- The load-bearing, airtight underpart of a vacuum gripper on a robot, where each kilogram costs payload.
- Datum: the gripper's axis and this part's top face.
- It holds 169 spring plungers with M12 × 1 threads, 13 × 13 at 75 mm pitch, centred on the axis. They are set with thread sealant, and a washer seals each on the lid.
- A 3 mm lid, 1,090 × 970 mm, centred at x = −45, closes it from above. Valves in the lid, one 37.5 mm toward −x from each plunger, must all connect with a suction port at (−450, 37.5) and with ports at (−553, −160) and (−553, 200).
- Units above the lid are screwed on from below: a bridge with M10 at (±150, ±112.5), an ejector block with M8 at (−490, 37.5) and (−420, 37.5), and a valve bar with M6 at x = −553, y = −225, −75, 150 and 225.
- Vacuum: 75 kPa. Load: 400 N, through the bridge.
- 120 are needed a year.

One plate serves as air duct and frame. It is milled from 18 mm 6061-T651: the lanes are all cut from one side, and plate that wasn't stretched to relieve its stress would bow. A casting this wide and thin would warp, and a welded box would need 169 tight sockets.

Crossing lanes, 16 mm deep, connect every valve with the suction port. They take out about 14.3 litres, or 39 kg of a 54 kg plate. Between them stand 19 mm square bosses, which carry the plunger threads over the full 18 mm and hold up the lid.

The floor is 2 mm. No lane is wider than 56 mm, but where two cross, the bosses' corners stand 79 mm apart. Even a strip that long sees only 0.075 × 79² / 8 / 0.667 = 88 MPa under full vacuum, well below the alloy's yield.

The ten screws from below pass through solid posts, so they clamp metal and don't bend the floor. An O-ring recess on each post keeps its hole airtight. Round the edge runs a groove, 4 × 2.3 mm, for a 3 mm cord, with 26 M4 threads outside it for the lid.

The part in build123d (millimetres):

```python
"""Suction tray."""

from collections import namedtuple
from build123d import *

X, Y, Z = Vector(1, 0, 0), Vector(0, 1, 0), Vector(0, 0, 1)
PITCH = {3: 0.5, 4: 0.7, 5: 0.8, 6: 1, 8: 1.25, 10: 1.5, 12: 1.75, 16: 2}
CLEARANCE = {3: 3.4, 4: 4.5, 5: 5.5, 6: 6.6, 8: 9, 10: 11, 12: 13.5, 16: 17.5}
LEAD_IN = 0.5
Holes = namedtuple("Holes", "kind face spots d depth pitch extra sink point", defaults=(0, 0, None, 0))
Seat = namedtuple("Seat", "face steps")


def facing(way, x=0, y=0, z=0):
    """A plane through a point that looks along one of the axes."""
    return Plane((x, y, z), x_dir=Y if way.X else X, z_dir=way)


def corners(x, y):
    return [(x, y), (-x, y), (-x, -y), (x, -y)]


def clear(face, spots, size, depth, sink=None):
    """Clearance holes; sink: (diameter, depth) of a counterbore, or (diameter, 0) of a countersink."""
    return Holes("drill", face, spots, CLEARANCE[size], depth, sink=sink)


def tapped(face, spots, size, depth, pitch=None):
    """Blind tapped holes, drilled two and a half pitches deeper than their thread."""
    return Holes("tap", face, spots, size, depth, pitch or PITCH[size], 2.5 * (pitch or PITCH[size]))


def tapped_through(face, spots, size, depth, pitch=None):
    return Holes("tap", face, spots, size, depth, pitch or PITCH[size])


def ring_seat(face, spots, size):
    """Flat counterbores that squeeze an O-ring (bore, cord) by a quarter."""
    return Holes("drill", face, spots, size[0] + 2 * size[1], 0.75 * size[1])


CUPS, CUP_PITCH = 13, 75
LEGS = corners(2 * CUP_PITCH, 1.5 * CUP_PITCH)
CUP_LINES = [CUP_PITCH * (k - (CUPS - 1) / 2) for k in range(CUPS)]
CUP_SPOTS = [(x, y) for x in CUP_LINES for y in CUP_LINES]
TRAY, TRAY_SHIFT, TRAY_THICK, TRAY_FLOOR, TRAY_CORNER = (1120, 1000), -45, 18, 2, 12
LID = (1090, 970)
REBATE = 7
PLENUM, BOSS, LANE_CORNER, LANE_ROOT = (1050, 930), 19, 10, 2
CORD_PATH = (1060, 940, 15)
CORD_GROOVE = (4, 2.3)
LID_SCREWS = [*((TRAY_SHIFT + 150 * k, side * 478) for k in range(-3, 4) for side in (-1, 1)), *((TRAY_SHIFT + side * 538, 170 * k - 425) for k in range(6) for side in (-1, 1))]
PLUNGER_THREAD = (12, 1)
POST_RING = (11, 1.5)
BLOCK_AT = (-450, CUP_PITCH / 2)
BLOCK_SCREWS = [(-40, 0), (30, 0)]
BAR_AT = -553
BAR_SCREWS = [(0, -CUP_PITCH * k) for k in (-3, -1, 2, 3)]
POSTS = {10: LEGS, 8: [(BLOCK_AT[0] + x, BLOCK_AT[1]) for x, _ in BLOCK_SCREWS], 6: [(BAR_AT, -y) for _, y in BAR_SCREWS]}
POST_SEATS = ring_seat(facing(Z), [spot for spots in POSTS.values() for spot in spots], POST_RING)
TRAY_HOLES = [tapped_through(facing(Z), CUP_SPOTS, PLUNGER_THREAD[0], TRAY_THICK, PLUNGER_THREAD[1]), tapped(facing(Z), LID_SCREWS, 4, 9), *(clear(facing(Z), spots, size, TRAY_THICK) for size, spots in POSTS.items())]


def chamfered(profile):
    """The corners of a half section, with its chamfers cut."""
    points = []
    for k, (r, z, *cut) in enumerate(profile):
        here = Vector(r, z)
        ends = [Vector(*profile[(k + step) % len(profile)][:2]) for step in (-1, 1)]
        points += [tuple(here + (end - here).normalized() * cut[0])[:2] for end in ends] if cut and cut[0] > 0 else [(r, z)]
    return points


def outline(points, plane=Plane.XY):
    with BuildSketch(plane) as sketch:
        with BuildLine():
            Polyline(*points, close=True)
        make_face()
    return sketch.sketch


def rounded(points, plane=Plane.XY):
    """A polygon of (x, y, corner radius)."""
    with BuildSketch(plane) as sketch:
        add(outline([p[:2] for p in points]))
        for x, y, radius in points:
            if radius:
                fillet(sketch.vertices().sort_by_distance((x, y))[0], radius)
    return sketch.sketch


def half(profile):
    rounds = {(r, z): -cut[0] for r, z, *cut in profile if cut and cut[0] < 0}
    return rounded([(*point, rounds.get(point, 0)) for point in chamfered(profile)], Plane.XZ)


def slab(plane, x, y, corner=0):
    with BuildSketch(plane) as sketch:
        RectangleRounded(x, y, corner) if corner else Rectangle(x, y)
    return sketch.sketch


def round_body(profile, plane=Plane.XY):
    with BuildPart() as body:
        revolve(half(profile), Axis.Z)
    return plane.location * body.part.solid()


def bore(*features):
    """Cuts patterns of holes and stepped seats into the part that is being built."""
    for feature in features:
        if isinstance(feature, Seat):
            profile, top = [(0, 0)], 0
            for d, depth in feature.steps:
                profile += [(d / 2 + LEAD_IN, -top), (d / 2, -top - LEAD_IN), (d / 2, -depth)]
                top = depth
            tool, spots = round_body([*profile, (0, -top)]), [(0, 0)]
        else:
            r, core, end = feature.d / 2, (feature.d - feature.pitch) / 2, -feature.depth - feature.extra
            if feature.sink and feature.sink[1]:
                mouth = [(0, 0), (feature.sink[0] / 2, 0), (feature.sink[0] / 2, -feature.sink[1]), (r, -feature.sink[1])]
            elif feature.sink:
                mouth = [(0, 2), (feature.sink[0] / 2 + 2, 2), (r, r - feature.sink[0] / 2)]
            else:
                mouth = [(0, 0), (r, 0)]
            shank = [(r, -feature.depth), (core, -feature.depth), (core, end)] if feature.pitch and feature.extra else [(r, end)]
            tool, spots = round_body([*mouth, *shank, (0, end - feature.point)]), feature.spots
        add([feature.face.location * Pos(*spot) * tool for spot in spots], mode=Mode.SUBTRACT)


def lanes():
    """The plenum between the bosses, as (x, y, width, length): lanes both ways, none over 56 wide, which break off at each screw's post."""
    wide, left, first = CUP_PITCH - BOSS, TRAY_SHIFT - PLENUM[0] / 2, CUP_LINES[0] - CUP_PITCH - BOSS / 2

    def runs(start, length, posts):
        ends = [start, *(post + side * BOSS / 2 for post in sorted(posts) for side in (-1, 1)), start + length]
        return [((a + b) / 2, b - a) for a, b in zip(ends[::2], ends[1::2])]

    across = [(x, y, width, length) for x, width in [((left + first) / 2, first - left), *((line - CUP_PITCH / 2, wide) for line in CUP_LINES)]
              for y, length in runs(-PLENUM[1] / 2, PLENUM[1], [v for u, v in POST_SEATS.spots if abs(u - x) < width / 2])]
    along = [(x, y, length, wide) for y in (line - CUP_PITCH / 2 for line in CUP_LINES[1:])
             for x, length in runs(left, PLENUM[0], [u for u, v in POST_SEATS.spots if abs(v - y) < wide / 2])]
    return across + along


def lane(x, y, width, length):
    with BuildPart() as room:
        extrude(slab(facing(Z, x, y), width, length, LANE_CORNER), TRAY_FLOOR - TRAY_THICK)
        fillet(room.edges().group_by(Axis.Z)[0], LANE_ROOT)
    return room.part


top = facing(Z, TRAY_SHIFT)
with BuildPart() as tray:
    extrude(slab(top.offset(-REBATE), *TRAY, TRAY_CORNER), REBATE - TRAY_THICK)
    extrude(slab(top, *LID, TRAY_CORNER), -REBATE)
    with BuildSketch(top) as groove:
        RectangleRounded(CORD_PATH[0] + CORD_GROOVE[0], CORD_PATH[1] + CORD_GROOVE[0], CORD_PATH[2] + CORD_GROOVE[0] / 2)
        RectangleRounded(CORD_PATH[0] - CORD_GROOVE[0], CORD_PATH[1] - CORD_GROOVE[0], CORD_PATH[2] - CORD_GROOVE[0] / 2, mode=Mode.SUBTRACT)
    extrude(groove.sketch, -CORD_GROOVE[1], mode=Mode.SUBTRACT)
    add([lane(*size) for size in lanes()], mode=Mode.SUBTRACT)
    bore(POST_SEATS, *TRAY_HOLES)

result = tray.part
```
